This wall parts a drying oven's dry electrical bay from 38 mm of insulation round a 250 °C chamber. Positions are (back from the cabinet's front, up from the bench), in mm.

- Bay-side face: 74 from the cabinet's left side.
- Space: front frame at 1, rear cover at 470, floor channels at 44, roof at 644. Frame rails reach back to 15 at heights 70 and 605.
- Motor, 1.2 kg, on its own stiff channel: (211, 430), M4 on a 78 square, 8 mm shaft.
- 5 mm stems: probe (211, 537), screws ±14; limiter (211, 170), screws ±26.
- Heater nuts, 18 across flats, are turned through the wall: (106, 122), (316, 122).
- Heat sink (100, 222), M4 at 36 × 100; capacitor, M4 at (372, 430); terminal block (320, 235), screws ±25.
- Main cable run: height 300.
- Earth bond; the liner's M4 stud passes at (365, 130).
- 1,000 a year.

Most of the bay's electrical parts hang on this wall, so it is a punched panel with folded edges. I chose 1 mm galvanised DX51D: the bay is dry, and bare zinc gives the earth stud good contact where paint would need masking.

All four edges turn into the bay. This stiffens the sheet, leaves a flat face to the insulation and puts the six screw holes in the front and rear flanges. The front corners are notched 16 mm back from the cabinet's front, which clears the 15 mm rails by 1 mm.

A 1 mm sheet holds barely one and a half M4 threads, so the motor's holes are 5.4 mm for clinch nuts. Five 7.1 mm holes take standoffs for heat sink and capacitor, which keep off the warm wall.

The heater openings are 28 mm, to pass a socket. The liner's stud moves with the heat and has 2.5 mm of play all round.

The turret punch also raises six bridges, 3 mm high, for cable ties, so these need no extra parts.

CAD program (FreeCAD, mm):

```python
"""Partition."""

import FreeCAD as App
import Part
from FreeCAD import Vector

T = 1
PILOT = 2.7
M4_CLINCH = 5.4
DEPTH = 470
BOTTOM = 28
TOP = 645
CORNER = 22
SEAM_LOW = 70
SEAM_HIGH = 605
LIP = 15
LIP_END = CORNER + 10
CHANNEL_H = 15
DECK = BOTTOM + T + CHANNEL_H
PARTITION_X, PARTITION_LIP = 74, 20
LINER_LOW = 108
LEDGE_H = 10
AIR_Y, FAN_Z, PROBE_Z, LIMITER_Z = 211, 430, 537, 170
SHAFT_D = 8
STEM_D, GROWTH, SOCKET_D = 5, 4, 28  # play for the hot liner's growth; room for the heater nuts' socket
HEATER_D = 8
HEATER_PITCH = 70
HEATER_Z = LINER_LOW + LEDGE_H + HEATER_D / 2
HEATER_Y = [AIR_Y + HEATER_PITCH * k for k in (-1.5, -0.5, 0.5, 1.5)]
RELAY, BLOCK, CAPACITOR, BOND = (100, 222), (320, 235), (350, FAN_Z), (410, 130)
SINK_HOLES = [(u, v) for u in (-18, 18) for v in (-50, 50)]
TRUNK_Z, BRIDGE_L, BRIDGE_W, BRIDGE_H = 300, 22, 6, 3
BRIDGES = [(y, TRUNK_Z, 0) for y in (300, 250, 150, 75)] + [(75, PROBE_Z, 0), (168, 175, 90)]
LINER_BOND = (365, 130)


def about(middle, pitch, count=2):
    return [middle + pitch * (k - (count - 1) / 2) for k in range(count)]


PARTITION_SCREWS = [(PARTITION_X - 12, y, z) for y in (0, DEPTH - 2 * T) for z in (215, *about(FAN_Z, 70))]
MOTOR_SCREWS = [(y, z) for y in about(AIR_Y, 78) for z in about(FAN_Z, 78)]
BAY_SCREWS = [(y, z) for middle, z, pitch in ((AIR_Y, PROBE_Z, 28), (AIR_Y, LIMITER_Z, 52), (*BLOCK, 50)) for y in about(middle, pitch)]
STANDOFFS = [(RELAY[0] + u, RELAY[1] + v) for u, v in SINK_HOLES] + [(CAPACITOR[0] + 22, FAN_Z)]


def holes(places, d):
    """Drills through the partition's web at (y, z)."""
    return [Part.makeCylinder(d / 2, 3 * T, Vector(PARTITION_X - T, y, z), Vector(1, 0, 0)) for y, z in places]


def fold(points, normal, length):
    """Sheet folded square along the points, its metal on their left, towards the inside of the bends; the inside radius is one thickness."""
    line = [Vector(*p) for p in points]
    normals = [Vector(), *(normal.cross(b - a).normalize() for a, b in zip(line, line[1:])), Vector()]
    back = [p + (a + b) * T for p, a, b in zip(line, normals, normals[1:])]
    outline = line + back[::-1]
    bends = len(line) - 2
    radii = [0] + [2 * T] * bends + [0, 0] + [T] * bends + [0]
    edges, start = [], outline[0]
    for before, p, after, radius in zip(outline, outline[1:], outline[2:] + outline[:1], radii[1:]):
        if radius:
            a = p + (before - p).normalize() * radius
            b = p + (after - p).normalize() * radius
            centre = a + b - p
            middle = centre + (p - centre).normalize() * radius
            edges += [Part.LineSegment(start, a).toShape(), Part.Arc(a, middle, b).toShape()]
            start = b
        else:
            edges.append(Part.LineSegment(start, p).toShape())
            start = p
    edges.append(Part.LineSegment(start, outline[0]).toShape())
    return Part.Face(Part.Wire(edges)).extrude(normal * length)


def duct_holes(heater):
    """The ways from the bay into the duct."""
    return (holes([(AIR_Y, FAN_Z)], SHAFT_D + GROWTH)
            + holes([(y, HEATER_Z) for y in HEATER_Y[::3]], heater)
            + holes([(AIR_Y, PROBE_Z), (AIR_Y, LIMITER_Z)], STEM_D + GROWTH))


arch = [(-BRIDGE_L / 2, 0), (BRIDGE_H - BRIDGE_L / 2, BRIDGE_H), (BRIDGE_L / 2 - BRIDGE_H, BRIDGE_H), (BRIDGE_L / 2, 0)]
tip, back, low, high = PARTITION_X - PARTITION_LIP, PARTITION_X + T, SEAM_LOW + 40, SEAM_HIGH - 10

web_z = DECK + 2 * T
web = fold([(tip, T, web_z), (back, T, web_z), (back, DEPTH, web_z), (tip, DEPTH, web_z)], Vector(0, 0, 1), TOP - 6 * T - DECK)
flanges = []
for flange in ([(back - LIP, DECK), (back, DECK), (back, low)], [(back, high), (back, TOP - 2 * T), (back - LIP, TOP - 2 * T)]):
    flanges.append(fold([(x, DEPTH - LIP_END, z) for x, z in flange], Vector(0, -1, 0), DEPTH - 2 * LIP_END))
partition = web.multiFuse(flanges).removeSplitter()

for bottom, top in ((BOTTOM, low), (high, TOP)):
    partition = partition.cut(Part.makeBox(back - tip + 2, LIP + T, top - bottom, Vector(tip - 1, 0, bottom)))

# bridges for cable ties
windows, bridges = [], []
for y, z, turn in BRIDGES:
    centre = Vector(PARTITION_X, y, z)
    window = Part.makeBox(2 * T, BRIDGE_L, BRIDGE_W, centre - Vector(T, BRIDGE_L / 2, BRIDGE_W / 2))
    section = [(u, v - T) for u, v in arch] + arch[::-1]
    points = [centre + Vector(-v, u, -BRIDGE_W / 2) for u, v in section]
    bridge = Part.Face(Part.makePolygon(points + points[:1])).extrude(Vector(0, 0, BRIDGE_W))
    windows.append(window.rotated(centre, Vector(1, 0, 0), turn))
    bridges.append(bridge.rotated(centre, Vector(1, 0, 0), turn))
partition = partition.cut(windows).multiFuse(bridges).removeSplitter()

drills = duct_holes(SOCKET_D)
drills += [Part.makeCylinder(PILOT / 2, 3 * T, Vector(*p), Vector(0, 1, 0)) for p in PARTITION_SCREWS]
drills += holes(BAY_SCREWS, PILOT)
drills += holes(MOTOR_SCREWS, M4_CLINCH)
drills += holes(STANDOFFS, 7.1)
drills += holes([BOND], 4)
drills += holes([LINER_BOND], 9)

result = partition.cut(drills).removeSplitter()
Part.show(result)
```
